The inner arm links a robot's shoulder and elbow, 425 mm apart. Datum: the shoulder axis at the arm's underside.

- Shoulder: a reducer ring of 110 mm enters from below, its face at 26. Sixteen M4 on 102 mm, at 0, 30, 45 and 60° in each quarter.
- Elbow: a ring of 90 mm sits on top, its face at 50. Twelve M3 on 84 mm, first at 15°.
- Stops are M8 screw heads: one below, 86 mm along the arm; two on top, 64 mm short of the elbow and 15.3 mm to either side.
- A thin plate may close one open side.

Near the elbow stay below 54. Beyond 250 mm stay within 57 mm of the centreline, where the folded outer arm passes.

The elbow passes on 220 N of weight and up to 187 N m of tilt in any direction; the shoulder drives with 178 N m. Both joints are zeroed with a 3 mm gauge, on the centreline of the stretched arm. Behind the shoulder it stands in a groove in the base's ring, 59 to 67.5 mm from the axis and 5.5 mm below the datum; at the elbow, in a notch in the outer arm's tail, whose end lies 63.5 mm from the elbow toward the shoulder. 1,000 a year.

With the elbow square, the 187 N m of tilt twists the arm along its length. A plain open channel is weak in twist, so a 6 mm zigzag rib braces the 7 mm side walls between the two hubs.

All pockets open downward. The A356 casting then leaves a gravity die without cores, with 1.5° of draft, and a screwed plate in a 4.5 mm recess closes it from 103 mm out to the elbow. The arm is 52 mm high, which leaves 2 mm under the limit at the elbow.

The shoulder ring sits in a 110 mm bore, 26 mm deep, and its sixteen screws go in from above, in counterbores. The elbow ring lies in a 2 mm deep seat on top, and its screws come from below, where the plate gives access.

The lower stop screw stands in a boss within a web from wall to wall, so a blow goes into both walls. The upper two share a thick pad. A notch in the tail and a groove on top take the gauge.

The model, in CadQuery:

```python
"""Inner arm."""

import math
import cadquery as cq

INNER_LINK = 425
INNER_Z = 185
DRAFT, STOCK, LEAD_IN = 1.5, 1.5, 0.5  # castings' draft and machining stock; a seat's lead-in
PITCH = {3: 0.5, 4: 0.7, 5: 0.8, 6: 1, 8: 1.25}
CLEARANCE = {3: 3.4, 4: 4.5, 5: 5.5, 6: 6.6, 8: 9}
COUNTERBORE = {3: 6.5, 4: 7.5, 5: 9.5, 6: 11}
ZERO_W, ZERO_NOTCH, ZERO_GROOVE = 3, (3, 5), (7, 1)  # an arm joint is at zero when a 3 mm gauge stands in its notch and its groove: length, depth


def polar(d, angles, x=0):
    return [(x + d / 2 * math.cos(math.radians(a)), d / 2 * math.sin(math.radians(a))) for a in angles]


def bolt_circle(d, count, start=0, x=0):
    return polar(d, [start + 360 * k / count for k in range(count)], x)


def both_sides(*points):
    return [(x, side * y) for x, y in points for side in (1, -1)]


def slope(degrees):
    return math.tan(math.radians(degrees))


J1_GEAR = {"od": 110, "spline_d": 85, "length": 33.5, "ring_pcd": 102}  # size 25
J2_GEAR = {"od": 90, "ring_pcd": 84}  # size 20
J1_RING_HOLES = polar(J1_GEAR["ring_pcd"], [quarter + a for quarter in range(0, 360, 90) for a in (0, 30, 45, 60)])
SMALL_WASHER = (8, 0.5)
BASE_TOP = 168
RECESS = 4.5  # depth at which the bottom covers lie
J1_STOP_R = 86
FLANGE_H = 11.5
FLANGE_SEAT = 2
J1_GEAR_Z = BASE_TOP + FLANGE_H - FLANGE_SEAT
ARM_H, ARM_J1_R, ARM_J2_R, ARM_EDGE = 52, 61, 52.5, 2.5
ARM_WALL, ARM_RIB, ARM_FILLET, ARM_HUB_DECK, ARM_WELL_R, ARM_J2_DECK = 7, 6, 4.5, 8, 46.5, 13
ARM_SEAT = J1_GEAR_Z + J1_GEAR["length"] - INNER_Z
ARM_CBORE, ARM_CBORE_D, ARM_J2_SEAT = 5, SMALL_WASHER[0] + 0.5, 2
ARM_POST_R, ARM_STOP_PAD = 6, 30  # the cover's post under J2; the underside of the pad for the J2 stops
ARM_NODES = [(115, 45), (172, -44), (229, 43), (286, -42), (343, 41)]  # corners of the zigzag rib
ARM_COVER_SCREWS = [*ARM_NODES, (115, -45), (343, -41), (INNER_LINK, 0)]
ARM_COVER_FROM, ARM_COVER_INSET, ARM_COVER_THREAD = 103, 4, 8
J1_STOP, STOP_THREAD, STOP_BOSS = [(J1_STOP_R, 0)], 14.5, 18  # the boss stands in a web from wall to wall
J2_STOPS = both_sides((INNER_LINK - 64, 15.3))
TAIL_R = 63.5


def at_height(body, z):
    """The body with a level workplane at a height."""
    return body.copyWorkplane(cq.Workplane("XY", origin=(0, 0, z)))


def seat(d, mouth, floor, x=0, lead_in=LEAD_IN):
    """A fitting bore with its lead-in at the mouth."""
    way = math.copysign(lead_in, floor - mouth)
    return section((0, mouth), (d / 2 + lead_in, mouth), (d / 2, mouth + way), (d / 2, floor), (0, floor), x=x)


def tapped(body, m, mouth, end, at):
    """Blind threads, drilled three pitches deeper."""
    depth = end - mouth
    return (
        at_height(body, mouth)
        .pushPoints(at)
        .circle(m / 2)
        .cutBlind(depth)
        .pushPoints(at)
        .circle((m - PITCH[m]) / 2)
        .cutBlind(depth + math.copysign(3 * PITCH[m], depth))
    )


def section(*points, x=0):
    """A half section (radius, height), revolved about the vertical at x."""
    return cq.Workplane("XZ", origin=(x, 0, 0)).polyline(points).close().revolve(360, (0, 0, 0), (0, 1, 0))


def drafted(outline, height, edge):
    """Bodies that taper upwards from an outline to their rounded edge."""
    return outline.extrude(height, taper=DRAFT).faces(">Z").edges().fillet(edge)


def hull_points(r1, r2, length):
    """Corners of the straight flanks between two round ends on the x axis."""
    s = (r1 - r2) / length
    c = math.sqrt(1 - s * s)
    return [(r1 * s, -r1 * c), (length + r2 * s, -r2 * c), (length + r2 * s, r2 * c), (r1 * s, r1 * c)]


def link_plan(r1, r2, length):
    a, b, c, d = hull_points(r1, r2, length)
    return (
        cq.Workplane("XY")
        .moveTo(*a)
        .lineTo(*b)
        .threePointArc((length + r2, 0), c)
        .lineTo(*d)
        .threePointArc((-r1, 0), a)
        .close()
    )


def arm_plan(inset):
    return link_plan(ARM_J1_R - inset, ARM_J2_R - inset, INNER_LINK)


def arm_cover(inset, height):
    return (
        arm_plan(inset)
        .extrude(height)
        .cut(cq.Workplane("XY").box(2 * (ARM_COVER_FROM + inset - ARM_COVER_INSET), 3 * ARM_J1_R, 3 * height))
        .faces("<X")
        .edges("|Z")
        .fillet(14 - inset)
    )


def arm_pockets():
    """Between the two hubs the arm is a channel, braced against twisting by a zigzag rib."""
    plan = (
        cq.Sketch()
        .face(arm_plan(ARM_WALL).val())
        .circle(ARM_J1_R + 1, mode="s")
        .push([(INNER_LINK, 0)])
        .circle(ARM_J2_R + 0.5, mode="s")
    )
    for a, b in zip(ARM_NODES, ARM_NODES[1:]):
        middle = ((a[0] + b[0]) / 2, (a[1] + b[1]) / 2)
        angle = math.degrees(math.atan2(b[1] - a[1], b[0] - a[0]))
        plan = plan.push([middle]).slot(math.dist(a, b), ARM_RIB, angle, mode="s")
    plan = (
        plan.push([(x, y + math.copysign(4, y)) for x, y in ARM_COVER_SCREWS if y])
        .slot(8, 14, 90, mode="s")
        .push(J1_STOP)
        .circle(STOP_BOSS / 2, mode="s")
        .rect(ARM_WALL, 2 * ARM_J1_R, mode="s")
        .reset()
        .clean()
    )
    outlines = [face.outerWire().offset2D(-ARM_FILLET)[0].offset2D(ARM_FILLET)[0] for face in plan.faces().vals()]
    return cq.Workplane("XY").newObject([cq.Face.makeFromWires(outline) for outline in outlines])


def inner_arm_casting():
    deck, lean = ARM_H - ARM_J2_DECK, (ARM_H - ARM_J2_DECK + STOCK) * slope(DRAFT)
    well = (
        section(
            (0, -STOCK),
            (ARM_WELL_R, -STOCK),
            (ARM_WELL_R - lean, deck),
            (ARM_POST_R + lean, deck),
            (ARM_POST_R, RECESS - STOCK),
            (0, RECESS - STOCK),
            x=INNER_LINK,
        )
        .faces(">Z")
        .edges()
        .fillet(2.5)
    )
    pad_top = ARM_H - ARM_WALL + 1
    stop_pad = (
        cq.Workplane(cq.Plane(origin=(J2_STOPS[0][0] + 3.5, 0, pad_top), xDir=(1, 0, 0), normal=(0, 0, -1)))
        .placeSketch(cq.Sketch().rect(24, 2 * J2_STOPS[0][1] + 17).vertices().fillet(8))
        .extrude(pad_top - ARM_STOP_PAD, taper=DRAFT)
    )
    return (
        drafted(arm_plan(0), ARM_H, ARM_EDGE)
        .cut(drafted(arm_pockets(), ARM_H - ARM_WALL + STOCK, 2.5).translate((0, 0, -STOCK)))
        .cut(drafted(cq.Workplane("XY").circle(J1_GEAR["spline_d"] / 2), ARM_H - ARM_HUB_DECK, 5))
        .union(stop_pad)
        .cut(well)
    )


ARM_J2_HOLES, ARM_J2_SPOT = bolt_circle(J2_GEAR["ring_pcd"], 12, 15, INNER_LINK), ARM_H - ARM_J2_DECK + 1

arm = inner_arm_casting().cut(seat(J1_GEAR["od"], 0, ARM_SEAT))
arm = at_height(arm, ARM_H).pushPoints(J1_RING_HOLES).cboreHole(CLEARANCE[4], ARM_CBORE_D, ARM_CBORE)

# milled zero marks along the x axis
arm = (
    at_height(arm, 0)
    .pushPoints([((ZERO_NOTCH[0] - ZERO_W) / 2 - ARM_J1_R, 0)])
    .slot2D(ZERO_NOTCH[0] + 2 * ZERO_W, ZERO_W)
    .cutBlind(ZERO_NOTCH[1])
)
arm = (
    at_height(arm, ARM_H)
    .pushPoints([(INNER_LINK - TAIL_R, 0)])
    .slot2D(ZERO_GROOVE[0] + ZERO_W, ZERO_W)
    .cutBlind(-ZERO_GROOVE[1])
)

arm = arm.cut(arm_cover(ARM_COVER_INSET, RECESS))
arm = tapped(arm, 4, RECESS, RECESS + ARM_COVER_THREAD, ARM_COVER_SCREWS)
arm = tapped(arm, 8, 0, STOP_THREAD, J1_STOP)

arm = arm.cut(seat(J2_GEAR["od"], ARM_H, ARM_H - ARM_J2_SEAT, INNER_LINK))
arm = at_height(arm, ARM_H).pushPoints(ARM_J2_HOLES).hole(CLEARANCE[3])
arm = at_height(arm, RECESS).pushPoints(ARM_J2_HOLES).circle(COUNTERBORE[3] / 2).cutBlind(ARM_J2_SPOT - RECESS)
arm = tapped(arm, 8, ARM_H, ARM_H - STOP_THREAD, J2_STOPS)

result = arm
```
